This is the visible body of a sword-shaped toy quadcopter, and it shields the rotors. Datum: the floor under the middle of the four rotors; x along the crossguard, y toward the pommel, z up.

- Propellers of 41 mm turn at (±60, 0) and (0, ±60), between z 24.2 and 27.0. Shield them at the sides and leave the air free above and below.
- The body sits on a frame lid at z 21.9, x ±14.5, y -17.5 to 27.5. Arms 4.2 mm wide run from it to the rotors, tops at z 18.5. Each starts 7.2 mm wide at lid height and slopes down within 10 mm.
- A battery slides out along -x below z 12.8, between y 5 and 33.
- Behind the lid, the frame's screw lugs reach z 17.5 at x ±5.6, y 33.7 to 36.9. On the lid's +x side, the battery's plug and leads reach z 16, out to x 29 between y 14 and 28.
- A light ribbon 2.4 mm high goes round the blade's edge at z 24.5, with leads from the frame.
- Room: 280 x 210 x 45 mm. Mass: 21 g at most, with little of it at the point.
- It must survive 1 m falls. 100,000 a year.

Low mass and repeated falls point to bead foam, steamed in a mould that parts at the blade's edge, z 25, with 1° to 2° of draft on most walls. One piece then gives the sword's shape and four ducts. Each duct is 46 mm at the parting plane, 2.5 mm clear of the propeller tips.

Solid foam would be too heavy, so the underside is cored out in one hollow between the ducts, to walls of about 5 mm. Under the point the underside is flat, 5 mm below the floors of the two fullers, which takes weight off the far end. The estimate is 18.5 g at 150 g/L.

Slots with about 0.2 mm of play a side fit over the arms. Two round pads, 6 mm across at their ends, and the roof toward the pommel come down to the lid and take the glue. The guard's underside is cut flat at z 13.4, 0.6 mm over the battery's path. A 3 mm groove leads the ribbon's wires to the blade's edge.

The model, in CadQuery:

```python
"""Sword, built about its parting plane: z 0 here is z 25 in the brief, whose datum is the floor."""

import math
import cadquery as cq

ARM = 60  # from the middle to each rotor axis
ARM_ANGLES = (90, 0, 270, 180)
MID = 25  # parting plane over the floor
FOAM_DRAFT = 2
DUCT_D = 46
DUCT_LIP = 1.6
GUARD_OUTLINE = [(17.5, 9.5, 5), (17.5, -5, 12), (34, -24, 20), (77, -36, 13), (91.5, -12, 34), (90, 28.5, 29), (49, 28.5, 26), (27, 9.5, 8)]
GUARD_HEIGHTS = [(15, 15.5), (35, 13), (60, 6.8), (78, 4.6), (95, 3.9)]  # (x, height)
GUARD_ROUND = 2.5
POMMEL_D = 58.5
POMMEL_HEIGHTS = [(28, 11), (58, 8.7), (92, 4)]  # (y, height)
POMMEL_ROUND = 2.2
FILL_MARK_D = 5.5  # the flat that the mould's fill gun leaves on the pommel's end
BLADE_HALF = 31.4
BLADE_OUTLINE = [(BLADE_HALF, -16, 3), (BLADE_HALF, -107, 16), (40.6, -119.5, 4), (0, -158, 5)]
BLADE_SECTIONS = [(-10, 7, 0.1), (-165, 4, 0.02)]  # (y, height of the ridge, fall across)
BLADE_ROUND = 1.8
FULLER_OUTLINE = [(4.6, -93.5, 1), (20.7, -87.5, 1), (20.7, -104.5, 8), (26.8, -117.5, 2.5), (4.6, -141.5, 0.6)]
FULLER_FLOOR = 2.7
GRIP_BANDS = [(8.5, 39, 20.2, 9.4), (11.5, 26, 20.6, 10.3), (20.5, 28, 21.6, 11.4), (32.5, 37, 21.6, 11.2)]  # (from y, to y, half width, height): neck, waist, rib, collar
GRIP_ROUND = 7
RIB_NOTCH = [(11.5, 19, 0.5), (11.5, 24.5, 0.8)]
DECK_OUTLINE = [(18, 17, 0), (29, 5, 0), (33.5, -20.5, 0), (21, -29, 0)]
BELLY_OUTLINE = [(18, 12, 0), (29, -5, 0), (29, -18, 0)]  # the deck's counterpart underneath
DECK_HEIGHT = 10
DECK_CROWN = 230  # radius of its arch
PANEL_OUTLINE = [(13.7, 7, 1), (13.7, -4, 14), (17, -12, 10), (22.5, -17.5, 1.5), (18, -21.5, 2)]
PLATE_OUTLINE = [(12.5, 5, 1), (12.5, -4, 14), (16.5, -13, 0.8), (12.5, -13, 1), (9.5, -15.5, 1.5)]
DENT_OUTLINE = [(9, -16.5, 1), (9, -21, 1)]
RELIEF = 1.3  # of panel, plate and dent
POCKET_PLAY = 0.2  # round the arms in the sword's underside
MAIN_HOLLOW = [(8, 31.6, 10), (15, 36, 1), (15, 4.3, 3), (31.6, 4.3, 2), (31.6, -8, 20), (36.3, -15.7, 1), (26.2, -15.7, 4), (26.2, -47, 1), (19, -37.5, 20), (8, -31.6, 20)]
VAULT = [(15.5, 22.5, 0), (15.5, 4.8, 0), (32.5, 4.8, 0), (32.5, -8, 0), (38.5, -18, 0), (24, -18, 2), (18, -22, 2)]  # its higher part under deck and grip
GUARD_HOLLOW = [(23, 4, 2), (23, -4, 3), (30, -11.5, 1), (32, -10.5, 1), (31.2, -7, 5), (31.2, 4, 2)]  # reaches up into each horn
ROOT_ROOF, DECK_ROOF, GUARD_ROOF = -0.5, 3, 8.3
GLUE_PADS, GLUE_PAD_D = [(s * 11.5, -13) for s in (1, -1)], 7  # come down to the frame's lid, as the roof behind the vault does
POINT_UNDER, POINT_RAMP = FULLER_FLOOR - 5, (-75, -40)  # the blade's underside rises over this stretch to a flat under the point, for balance
GRIP_FLAT = [(31, 0, 0), (31, 12, 0), (23, 31, 0), (12, 35.5, 0), (9, 44, 0)]  # the underside is flat over the battery bay
GUARD_FLAT = -11.6  # and so is the guard's, where the battery passes
WALL = 1
DRAFT = 1
SEAM_Z = 17.5  # where the frame's two shells meet
LID_Z = 21.9  # top of the upper shell
TRAY_HALF = 14.5
TRAY_FRONT = -17.5
TRAY_REAR = 27.5
ARM_ROOTS = (TRAY_REAR, TRAY_HALF, -TRAY_FRONT, TRAY_HALF)
ARM_W = 4.2
HOOD_W = 7.2
STRING_Z = 24.5
FEED_Y, FEED_W = -29.5, 3  # groove for the string's leads


def both_sides(half):
    """An outline that is symmetric about x = 0, from its right half."""
    return half + [(-x, y, r) for x, y, r in reversed(half) if x]


def outline(corners, z, inset=0):
    """The edges of a polygon with a radius at each corner, at height z and drawn in all round by the inset."""
    if sum(a[0] * b[1] - a[1] * b[0] for a, b in zip(corners, corners[1:] + corners[:1])) < 0:
        corners = corners[::-1]
    points = [cq.Vector(x, y, z) for x, y, _ in corners]
    arcs, ends = [], []
    for i, (_, _, r) in enumerate(corners):
        before = (points[i] - points[i - 1]).normalized()
        after = (points[(i + 1) % len(points)] - points[i]).normalized()
        turn = before.cross(after).z
        side = 1 if turn > 0 else -1  # 1 where the corner points outwards
        spread = 1 + before.dot(after)
        inward = cq.Vector(0, 0, 1).cross(before + after) * (1 / spread)
        corner = points[i] + inward * inset
        if r:
            r -= side * inset
        reach = r * abs(turn) / spread
        start, end = corner - before * reach, corner + after * reach
        if r:
            center = corner + inward * (side * r)
            middle = center + (corner - center).normalized() * r
            arcs.append(cq.Edge.makeThreePointArc(start, middle, end))
        ends.append((start, end))
    lines = [cq.Edge.makeLine(a[1], b[0]) for a, b in zip(ends, ends[1:] + ends[:1])]
    return arcs + lines


def oblong(x0, x1, y0, y1):
    return [(x0, y0, 0), (x1, y0, 0), (x1, y1, 0), (x0, y1, 0)]


def side_face(low, high):
    """The flat or conical face between an edge and its counterpart above."""
    start, end = low.startPoint(), low.endPoint()
    if low.geomType() == "LINE":
        return cq.Face.makeFromWires(cq.Wire.makePolygon([start, end, high.endPoint(), high.startPoint()], close=True))
    center, up = low.arcCenter(), cq.Vector(0, 0, 1)
    first = start - center
    if first.cross(end - center).z < 0:
        first = end - center
    sweep = math.degrees(low.Length() / low.radius())
    cone = cq.Solid.makeCone(low.radius(), high.radius(), high.startPoint().z - start.z, center, up, sweep)
    cone = cone.rotate(center, center + up, math.degrees(math.atan2(first.y, first.x)))
    return cq.Workplane(obj=cone).faces("%CONE").val()


def prism(corners, z0, z1, slope=DRAFT):
    """The outline at height z0, drawn up or down to z1 and narrowing by that draft."""
    inset = abs(z1 - z0) * math.tan(math.radians(slope))
    low, high = outline(corners, z0), outline(corners, z1, inset)
    if z1 < z0:
        low, high = high, low
    faces = [cq.Face.makeFromWires(cq.Wire.assembleEdges(edges)) for edges in (low, high)]
    faces += [side_face(a, b) for a, b in zip(low, high)]
    return cq.Workplane(obj=cq.Solid.makeSolid(cq.Shell.makeShell(faces)))


def disc(diameter, x, y, z0, z1, slope=DRAFT):
    """The same from a circle."""
    end = diameter / 2 - abs(z1 - z0) * math.tan(math.radians(slope))
    (low, r_low), (high, r_high) = sorted([(z0, diameter / 2), (z1, end)])
    return cq.Workplane(obj=cq.Solid.makeCone(r_low, r_high, high - low, cq.Vector(x, y, low)))


def top_edges(part):
    """Where the side faces meet the top."""
    sides = [f for f in part.faces().vals() if min(v.Z for v in f.Vertices()) < 0.01]
    return [e for f in sides for e in f.Edges() if min(v.Z for v in e.Vertices()) > 1]


def ring_half(body, plane, heights, radius):
    """Half of a foam ring: its drafted body under a curved top with a rounded edge."""
    over = (
        cq.Workplane(plane)
        .spline(heights)
        .lineTo(heights[-1][0], 30)
        .lineTo(heights[0][0], 30)
        .close()
        .extrude(100, both=True)
    )
    half = body.cut(over)
    return half.newObject(top_edges(half)).fillet(radius)


def ducted(solid, x, y):
    """That half with a duct through it and a bevelled lip."""

    def on_lip(edge):
        points = [edge.positionAt(t) for t in (0, 0.5, 1)]
        return all(p.z > 1 and math.dist((p.x, p.y), (x, y)) < DUCT_D / 2 + 0.5 for p in points)

    return solid.cut(disc(DUCT_D + 0.7, x, y, 20, 0)).edges().filter(on_lip).chamfer(DUCT_LIP)


def guard_half():
    body = prism(GUARD_OUTLINE, 0, 16.5, FOAM_DRAFT)
    return ducted(ring_half(body, "XZ", GUARD_HEIGHTS, GUARD_ROUND), ARM, 0)


def pommel_half():
    body = disc(POMMEL_D, 0, ARM, 0, 12, FOAM_DRAFT).rotate((0, ARM, 0), (0, ARM, 1), -90)
    return ducted(ring_half(body, "YZ", POMMEL_HEIGHTS, POMMEL_ROUND), 0, ARM)


def blade_half():
    sections = []  # the faces fall from a blunt ridge to both edges
    for y, high, fall in BLADE_SECTIONS:
        face = [(x, high - fall * (math.hypot(x, 2) - 2)) for x in (-45, -28, -14, -6, -2, 0, 2, 6, 14, 28, 45)]
        sections.append(
            cq.Workplane("XZ", origin=(0, y, 0))
            .spline(face, tangents=[(1, fall), (1, -fall)])
            .lineTo(45, 12)
            .lineTo(-45, 12)
            .close()
            .val()
        )
    over = cq.Workplane(obj=cq.Solid.makeLoft(sections, True))
    plain = prism(both_sides(BLADE_OUTLINE), 0, 8, FOAM_DRAFT).cut(over)
    plain = plain.newObject(top_edges(plain)).fillet(BLADE_ROUND)
    half = ducted(plain, 0, -ARM)
    for side in (1, -1):  # fullers
        half = half.cut(prism([(side * x, y, r) for x, y, r in FULLER_OUTLINE], FULLER_FLOOR, 7, -20))
    return half


def grip_band(y0, y1, half_width, height):
    return (
        prism(oblong(-half_width, half_width, y0, y1), 0, height, FOAM_DRAFT)
        .edges("|Y")
        .edges(">Z")
        .fillet(GRIP_ROUND)
        .edges()
        .filter(lambda e: e.Center().z > 1 and abs(e.Center().y - (y0 + y1) / 2) > 1)
        .fillet(0.8)
    )


def grip_half():
    grip = grip_band(*GRIP_BANDS[0])
    for band in GRIP_BANDS[1:]:
        grip = grip.union(grip_band(*band))
    grip = grip.cut(prism(both_sides(RIB_NOTCH), GRIP_BANDS[1][3], 13, -20))
    return grip.cut(disc(DUCT_D + 2 * DUCT_LIP + 2, 0, ARM, 13, 0, FOAM_DRAFT))  # clear of the pommel's lip


def crown(height):
    """What lies over the deck's arch at that height."""
    low = height - DECK_CROWN + math.sqrt(DECK_CROWN**2 - 40**2)
    return (
        cq.Workplane("XZ", origin=(0, 40, 0))
        .moveTo(-40, low)
        .threePointArc((0, height), (40, low))
        .lineTo(40, 20)
        .lineTo(-40, 20)
        .close()
        .extrude(80)
    )


def raised(corners, base, height, slope, radius):
    """A pad with sloping sides, the deck's arch and a rounded edge."""
    pad = prism(both_sides(corners), base, height + 0.2, slope).cut(crown(height))
    return pad.faces(">Z").edges().fillet(radius)


def sunk(corners, depth):
    """A recess in the deck, with sloping sides."""
    return prism(both_sides(corners), DECK_HEIGHT - 3, DECK_HEIGHT + 1, -12).intersect(crown(DECK_HEIGHT - depth))


def sword_skin():
    guard = guard_half()
    rings = cq.Workplane().add(guard).add(guard.mirror("YZ")).add(pommel_half()).add(blade_half())
    half = grip_half().union(rings)
    belly = prism(both_sides(BELLY_OUTLINE), 0, SEAM_Z - MID, FOAM_DRAFT)
    return (
        half.union(raised(DECK_OUTLINE, 0, DECK_HEIGHT, 25, 1.2))
        .cut(sunk(PANEL_OUTLINE, RELIEF))
        .union(raised(PLATE_OUTLINE, DECK_HEIGHT - 2.5, DECK_HEIGHT + RELIEF, 4, 0.5))
        .cut(sunk(DENT_OUTLINE, 1.6 * RELIEF))
        .union(cq.Workplane().add(half.mirror("XY")).add(belly))  # the underside repeats the top
    )


def sword_pocket():
    """The hollows in the underside, with seats for the frame and a groove for the string's leads."""
    grow, low, lid = POCKET_PLAY + 0.2, 8 - MID, LID_Z - MID
    pocket = (
        prism(oblong(-50, 50, -50, 50), low, lid, 0)
        .union(prism(oblong(-50, 50, -50, 0), low, ROOT_ROOF, 0))
        .union(prism(both_sides(VAULT), lid, DECK_ROOF, FOAM_DRAFT))
        .intersect(prism(both_sides(MAIN_HOLLOW), low, DECK_ROOF + 1))
    )
    for x, y in GLUE_PADS:
        pocket = pocket.cut(disc(GLUE_PAD_D, x, y, DECK_ROOF, lid, 2 * FOAM_DRAFT))
    for angle, root in zip(ARM_ANGLES, ARM_ROOTS):
        arm = prism(oblong(root, ARM - 15, -ARM_W / 2 - grow, ARM_W / 2 + grow), low, SEAM_Z + WALL - MID)
        pocket = pocket.union(arm.rotate((0, 0, 0), (0, 0, 1), angle))
    pocket = pocket.union(prism(oblong(-HOOD_W / 2 - grow, HOOD_W / 2 + grow, TRAY_REAR, ARM - 15), low, lid))  # the pommel arm's hood
    for side in (1, -1):
        pocket = pocket.union(prism([(side * x, y, r) for x, y, r in GUARD_HOLLOW], 0, GUARD_ROOF, FOAM_DRAFT))
    start, end = POINT_RAMP
    point = (
        cq.Workplane("YZ")
        .polyline([(-170, -8), (end, -8), (end, -6.5), (start, POINT_UNDER), (-170, POINT_UNDER)])
        .close()
        .extrude(45, both=True)
    )
    return (
        pocket.union(point)
        .union(prism(both_sides(GRIP_FLAT), low, SEAM_Z + POCKET_PLAY - MID, FOAM_DRAFT))
        .union(prism(oblong(-ARM, ARM, 0, 30), low, GUARD_FLAT, FOAM_DRAFT))
        .union(prism(oblong(20, BLADE_HALF + 1, FEED_Y - FEED_W / 2, FEED_Y + FEED_W / 2), low, STRING_Z - MID))
    )


def make_sword():
    fill_mark = cq.Workplane("XZ", origin=(0, ARM + POMMEL_D / 2, 0)).circle(FILL_MARK_D / 2).extrude(1)
    return sword_skin().union(fill_mark).cut(sword_pocket())


result = make_sword()
```
